- Anchors the wrist end of a finger's air tube to the back of a soft glove, and lets its air fitting through.
- Datum: the back face of the fitting's flange, on the tube axis, 13 mm above the cloth.
- The flange is 12.2 mm across and 1.5 mm thick. Ahead of it comes the tube's 12.2 mm cuff, up to 6.5 mm from the datum; the tube's ribs start at 6.75 mm.
- Behind the flange leaves a barb of 5.3 mm. A hose, swollen to 7.8 mm, begins 1.4 mm behind the datum.
- From below, four ABS pegs of 2.5 mm rise 2.6 mm above the cloth. They stand 13.4 mm apart across the tube, in rows 3.95 mm ahead of the datum and 5.05 mm behind it.
- The tube pushes backwards with up to 13.5 N.
- 120,000 a year.

The thrust acts 13 mm above the cloth and tries to tip the collar backwards. Over the 9 mm between the peg rows it gives 13.5 x 13 / 9 = 20 N a row, or 10 N a peg. A peg has about 20 mm² of cemented wall, so the joint sees 0.5 MPa. ABS suits both the moulding and the cement on the ABS pegs.

The socket is 12.3 mm across, which leaves a thin glue gap round flange and cuff. Its 1.3 mm end wall carries the thrust and ends just before the hose; a 5.7 mm hole passes the barb.

The front pegs enter an 18.5 mm wide foot. The rear ones stand behind the end wall, so two low heels, 3.9 mm high, run back from it to meet them. A tunnel through the foot and deeper front holes thin the section, but not enough: between the front and rear hole of each side they would leave a lump about 4.5 mm thick, against 1.3 mm in the end wall, and it would sink. So each side has a pocket from below, 2.6 mm wide and in line with the holes, from 1.45 mm ahead of the datum to 2.55 mm behind it. It is 5.5 mm deep ahead of the datum and 2.8 mm deep behind it, and leaves 1.2 mm to either hole. The foot is 6.7 mm high, which leaves about 2 mm between tunnel and socket; at 7.5 mm a lump of about 3 mm would stay there.

The collar parts at its mouth, and one slide from below makes all four peg holes and the pockets. The heels are 18.2 mm across. Past a foot that narrowed upwards by 3.4° a side they would stand out by up to 0.17 mm a side, and catch in the mould. So the foot's sides are upright, 18.5 mm apart at the mouth; with their draft of 1° they are still 18.23 mm apart at the end wall, and cover the heels.

The model, in build123d:

```python
"""Inlet collar. The origin is on the tube's axis, 3.25 mm ahead of the brief's datum; y runs towards the fingertip, and z away from the cloth."""

from math import radians, tan
from build123d import *

DRAFT = 1
FINE_DRAFT = 0.5
PLAY = 0.2  # a side, between mouldings
AXIS_H = 13
TIP_CURL = 16
TIP_RIB_PITCH = 2.9
RIBS = 4
CUFF_D = 12.2
CLIP_W = 6.5
SOCKET_D = CUFF_D + 0.1
FOOT_W, FOOT_H = 18.5, 6.7  # its upright sides cover the heels in the mould
TUNNEL_W, TUNNEL_H, TUNNEL_Z = 8.4, 3.2, 3.5  # cores out the foot
EDGE_R = 0.5
COLLAR_D, END_WALL = 15.4, 1.3
RIM_W, RIM_STEP = 1.8, 0.15  # the band round a collar's mouth
SOCKET_LEAD_IN = 0.6
RIB_START = CLIP_W / 2 + 0.25
PEG_SPAN = 13.4
PEG_HOLE_D = 2.6
PEG_HOLE_L, FOOT_HOLE_L = 2.8, 5.5  # in a tall foot the holes go on, and core it out
POCKET_WALL = 1.2  # between a pocket and the peg holes before and behind it
PEG_BOSS_W, PEG_BOSS_H, PEG_BOSS_R = 4.8, 3.9, 1
ROW_PITCH = 9
ROWS_AT = {"inlet": -3.8, "thumb": 0, "tip": -2.4}  # the middle between the two rows, along the sole
BARB_CREST_D = 5.3
TIP_ARC_R = RIBS * TIP_RIB_PITCH / radians(TIP_CURL)


def on_tip_arc(turn):
    return Pos(0, RIB_START, -TIP_ARC_R) * Rot(-turn, 0, 0) * Pos(0, 0, TIP_ARC_R)


CAP_ON_SECTION = on_tip_arc(TIP_CURL) * Pos(0, RIB_START)


def foot_profile():
    with BuildSketch() as foot:
        with Locations((0, FOOT_H / 2 - AXIS_H)):
            RectangleRounded(FOOT_W, FOOT_H, EDGE_R)
    return foot.sketch


def tunnel_profile():
    with BuildSketch() as tunnel:
        with Locations((0, TUNNEL_Z - AXIS_H)):
            RectangleRounded(TUNNEL_W, TUNNEL_H, 1)
    return tunnel.sketch


PEG_ROW = [Pos(x, 0) for x in (-PEG_SPAN / 2, PEG_SPAN / 2)]
PEG_ROWS = [Pos(0, y) * peg for y in (-ROW_PITCH / 2, ROW_PITCH / 2) for peg in PEG_ROW]
FOOT_SOLE = Pos(0, 0, -AXIS_H)
CAP_H = AXIS_H + CAP_ON_SECTION.position.Z
ANCHORS = {"inlet": FOOT_SOLE * Pos(0, ROWS_AT["inlet"]), "thumb": FOOT_SOLE * Pos(0, ROWS_AT["thumb"]), "tip": Rot(TIP_CURL, 0, 0) * Pos(0, ROWS_AT["tip"], -CAP_H)}


def peg_holes(sole, pegs, depth=PEG_HOLE_L):
    """Blind holes that rise from a sole."""
    with BuildPart() as holes:
        with BuildSketch(Plane(sole)):
            with Locations(*pegs):
                Circle(PEG_HOLE_D / 2)
        extrude(amount=depth)
    return holes.part


def peg_spurs(root, end, low, top, wider=0):
    """Two bars along y, from a wall to their free end, that hold a row of peg holes."""
    with BuildPart() as spurs:
        with BuildSketch(Plane.XZ.offset(-root)):
            with Locations(*[(way * (PEG_SPAN + wider) / 2, (low + top) / 2) for way in (-1, 1)]):
                RectangleRounded(PEG_BOSS_W + wider, top - low, PEG_BOSS_R)
        extrude(amount=root - end, taper=DRAFT)
    return spurs.part


def tube_socket(depth, mouth):
    """The room for a tube's end: its floor lies depth behind the collar's front face, and its mouth, with a lead-in, so far before the floor."""
    floor, radius = CLIP_W / 2 - depth, SOCKET_D / 2
    wide = radius + (mouth - SOCKET_LEAD_IN) * tan(radians(FINE_DRAFT))
    with BuildPart() as room:
        with BuildSketch():
            Polygon((0, floor), (radius, floor), (wide, floor + mouth - SOCKET_LEAD_IN), (wide + SOCKET_LEAD_IN, floor + mouth), (0, floor + mouth), align=None)
        revolve(axis=Axis.Y)
    return room.part


COLLAR_BACK = CLIP_W / 2 + END_WALL


def collar_body():
    foot, mouth = foot_profile(), Plane.XZ.offset(-CLIP_W / 2)
    low = (CLIP_W + END_WALL) * tan(radians(DRAFT)) - AXIS_H
    heels = peg_spurs(-COLLAR_BACK, ROWS_AT["inlet"] - (ROW_PITCH + PEG_BOSS_W) / 2, low, low + PEG_BOSS_H)
    with BuildPart() as body:
        with BuildSketch(mouth):
            Circle(COLLAR_D / 2)
            add(foot)
        extrude(amount=CLIP_W + END_WALL)
        draft(body.faces().sort_by(Axis.Y)[1:-1], mouth, DRAFT)
        with BuildSketch(mouth):
            Circle(COLLAR_D / 2 + RIM_STEP)
        extrude(amount=RIM_W, taper=DRAFT)
        add(heels)
    return body.part


def collar_holes():
    return peg_holes(ANCHORS["inlet"], PEG_ROWS[:2]) + peg_holes(ANCHORS["inlet"], PEG_ROWS[2:], FOOT_HOLE_L)


def core_pockets():
    """Pockets that core out the lumps between front and rear holes; they are deeper ahead of the end wall."""
    half = (ROW_PITCH - PEG_HOLE_D) / 2 - POCKET_WALL
    rear, front = ROWS_AT["inlet"] - half, ROWS_AT["inlet"] + half
    with BuildPart() as pockets:
        for back, depth in ((rear, PEG_HOLE_L), (-CLIP_W / 2, FOOT_HOLE_L)):
            with BuildSketch(Plane(FOOT_SOLE)):
                with Locations(*[(x, (back + front) / 2) for x in (-PEG_SPAN / 2, PEG_SPAN / 2)]):
                    Rectangle(PEG_HOLE_D, front - back)
            extrude(amount=depth, taper=FINE_DRAFT)
    return pockets.part


body, tunnel, socket, holes, pockets = collar_body(), tunnel_profile(), tube_socket(CLIP_W, CLIP_W), collar_holes(), core_pockets()
with BuildPart() as collar:
    add(body)
    add(socket, mode=Mode.SUBTRACT)
    with BuildSketch(Plane.XZ.offset(-CLIP_W / 2)):
        add(tunnel)
    extrude(amount=CLIP_W + END_WALL, taper=DRAFT, mode=Mode.SUBTRACT)
    add(holes, mode=Mode.SUBTRACT)
    add(pockets, mode=Mode.SUBTRACT)
    with Locations(Plane.XZ):
        Hole(BARB_CREST_D / 2 + PLAY)

result = collar.part
```
